- Joins a drone's landing leg to its skid, and can be undone to change either.
- Datum: the skid's axis, with y up along the leg.
- Skid: aluminium tube, 10 mm outside, runs straight through at right angles to the leg.
- Leg: flat steel tube, 7 mm thick and 12 mm wide along the skid. It ends at y = 12 and has 2.2 mm cross holes through its thickness at y = 18 and 29.
- The skid must be gripped firmly even if the leg's thickness varies by 0.2 mm.
- Load: up to 105 N along the leg in a hard landing.
- Stands on wet grass, gravel and concrete.
- Make 800 a year.

The clamp is a fork on a split ring. I mill it from 6061-T6, 12 mm thick to match the leg's width, and anodise it.

The ring is 14 mm outside with a 10.05 mm bore. A 3 mm slit opens it upward, and a screw at y = 8.5, close above the tube, pulls it shut.

The fork's slot is 7.6 mm wide. Its 0.6 mm of play lets the ring close on the skid before the cheeks close on the leg. To take up the bore's 0.05 mm, the two halves swing about the foot of the ring, 6 mm below the skid's axis. The slot then narrows by at least 0.05 x 18 / 6 = 0.15 mm at the leg's end and 0.05 x 41 / 6 = 0.34 mm at the tips. A 7.2 mm leg leaves 0.4 mm; in a slot of 7.3 mm it would leave only 0.1 mm and steal the grip. If the ring flexes more or the skid is a little thin, the tips may still touch first, but there 7 N bends a cheek by 0.1 mm, which costs the ring's screw only 7 x 41 / 14.5 = 20 N of its several hundred. Tighten the ring's screw first, then the one at y = 29, which bends the cheeks onto a thin leg; the one at y = 18 is only run up snug. The cheeks are 1.7 mm thick and reach y = 35, past both holes in the leg.

The slot's floor lies 1.5 mm below the leg's end, so landing load passes through the two upper screws. That is 52 N each, and an M2 screw in double shear sees 52 / (2 x 2.07) = 13 MPa. All three cross holes are 2.2 mm, so one screw size serves.

CAD program (build123d, mm):

```python
"""Skid clamp. Drawn lying: the skid runs along Z, the leg along Y."""

from build123d import *

M2_CLEAR = 2.2
CORNER = 1.5
SKID_D = 10
CLAMP_D, CLAMP_W, CLAMP_H, CLAMP_SLIT, CLAMP_PLAY = 14, 11, 35, 3, 0.05
CLAMP_SCREWS = (8.5, 18, 29)
ARCH_PLAY = 0.6  # in the fork, which narrows as the clamp shuts on the skid, before it shuts on the leg
ARCH_W = 12
ARCH_T = 7
LEG_START = 12


def clamp_outline():
    with BuildSketch() as side:
        Circle(CLAMP_D / 2)
        Rectangle(CLAMP_W, CLAMP_H, align=(Align.CENTER, Align.MIN))
        fillet([v for v in side.vertices() if 0 < v.Y < CLAMP_D], 4)
    return side.sketch


with BuildPart() as clamp:
    with BuildSketch():
        add(clamp_outline())
        Circle((SKID_D + CLAMP_PLAY) / 2, mode=Mode.SUBTRACT)
        Rectangle(CLAMP_SLIT, CLAMP_H, align=(Align.CENTER, Align.MIN), mode=Mode.SUBTRACT)
        with Locations((0, LEG_START - CORNER)):
            RectangleRounded(ARCH_T + ARCH_PLAY, CLAMP_H, CORNER, align=(Align.CENTER, Align.MIN), mode=Mode.SUBTRACT)
    extrude(amount=ARCH_W / 2, both=True)
    with Locations(*[Pos(0, y) * Rot(0, 90, 0) for y in CLAMP_SCREWS]):
        Hole(M2_CLEAR / 2)

result = clamp.part
```
